Above the payload bay of an undersea vehicle, one member joins the front and rear halves of the hull's spine. The electronics vessel, 110 kg, hangs from it. Three are needed a year.

Use the bay's middle as datum along the hull, and the hull's axis for height. Plates at both ends have M12 threads at ±312.6, 28 to each side of the centreline. The spine's two halves lie on the same plates and end at ±334.6. The vessel's two flanges have the same pairs of threads at ±233. All these seats are at height 649. The skin's inside radius is 690, and nothing may touch it. An arming switch sits on the port side at the middle, where a boathook can reach its key; it has two M5 screws, 76 apart along the hull.

The crane doubles all weights. Allow 15 kN along the member as well, for the bending of the hull. It is always wet at sea.

Between seat and skin there are 41 mm, so a plain flat bar is enough. I saw it from 101.6 × 38.1 mm stock in 6061-T6, 665 mm long, which leaves 20 mm beyond the end screws. Its upper corners lie at radius 689, 1 mm inside the skin.

Eight M12 screws go down through it, in four pairs. Their heads are countersunk, since the skin leaves no room for cap heads.

At 2 g each flange pulls with 110 × 9.81 = 1,080 N, 80 mm from the nearer end pair, which bends the bar with 86 N m. If I count only the 47 mm of width left between and beside two countersinks, that is 86,000 × 6 / (47 × 38.1²) = 8 MPa. The 15 kN along the bar adds another 8 MPa. It comes in at the seats, 19 mm under the bar's middle, so it also bends the bar with 286 N m, which is 25 MPa more. Together that is 41 MPa, and 6061-T6 yields at 240. Strength is ample; the screws and the stock size set the section.

Two M5 threads, 12 mm deep, hold the switch at mid height of the port edge. All holes are drilled in a jig, so that the pairs meet their threads.

CAD program (FreeCAD, mm):

```python
"""Top rail.

y runs aft from the vehicle's nose, with the bay's middle at 3080; x points to port, and z up from the seats, which lie 649 above the hull's axis.
"""

import FreeCAD as App
import Part
from FreeCAD import Vector

F3, F4 = 2670, 3490  # middles of the frames
BAY_Y = (F3 + F4) / 2
FRAME_T = 50.8
RAIL_W, RAIL_H, RAIL_SCREW, RAIL_END = 101.6, 38.1, 28, 20
BAY_FROM, SPLICE_ROWS = F3 + FRAME_T / 2, (30, 72)
POD_L = 442
POD_FLANGE_T = 24
POD_END = POD_L / 2 + POD_FLANGE_T
PITCH = {5: 0.8}
CLEAR = {12: 13.5}
FLUSH = 0.2  # countersunk heads lie this far under the face


def core_d(m):
    return round(m - PITCH[m] + 0.01, 1)


def sink_d(m):
    return 2.24 * m + 2 * FLUSH


def tapped(at, direction, m, depth):
    thread = Part.makeCylinder(m / 2, depth, at, direction)
    core = Part.makeCylinder(core_d(m) / 2, depth + 2 * PITCH[m], at, direction)
    return thread.fuse(core)


def countersunk(at, m, depth):
    r = sink_d(m) / 2
    hole = Part.makeCylinder(CLEAR[m] / 2, depth, at, Vector(0, 0, -1))
    sink = Part.makeCone(1, r + 0.5, r - 0.5, at + Vector(0, 0, 1 - r))
    return hole.fuse(sink)


def rail_screws(stations):
    return [countersunk(Vector(x, y, RAIL_H), 12, RAIL_H) for y in stations for x in (-RAIL_SCREW, RAIL_SCREW)]


POD_HANGERS = [BAY_Y + s * (POD_END - POD_FLANGE_T / 2) for s in (-1, 1)]
ARMING, ARMING_AT = (60, 30, 24), Vector(RAIL_W / 2, BAY_Y, RAIL_H / 2)  # on the top rail's side; a boathook pulls its key
SPLICE_Y = sorted(y for row in SPLICE_ROWS for y in (BAY_FROM + row, 2 * BAY_Y - BAY_FROM - row))


def ears(size):
    return [Vector(0, s * (size[0] / 2 + 8), 0) for s in (-1, 1)]


first, last = SPLICE_Y[1:3]
bores = rail_screws([first, last, *POD_HANGERS])
bores += [tapped(ARMING_AT + e, Vector(-1, 0, 0), 5, 12) for e in ears(ARMING)]

bar = Part.makeBox(RAIL_W, last - first + 2 * RAIL_END, RAIL_H, Vector(-RAIL_W / 2, first - RAIL_END, 0))
for bore in bores:
    bar = bar.cut(bore)

result = bar.removeSplitter()
Part.show(result)
```
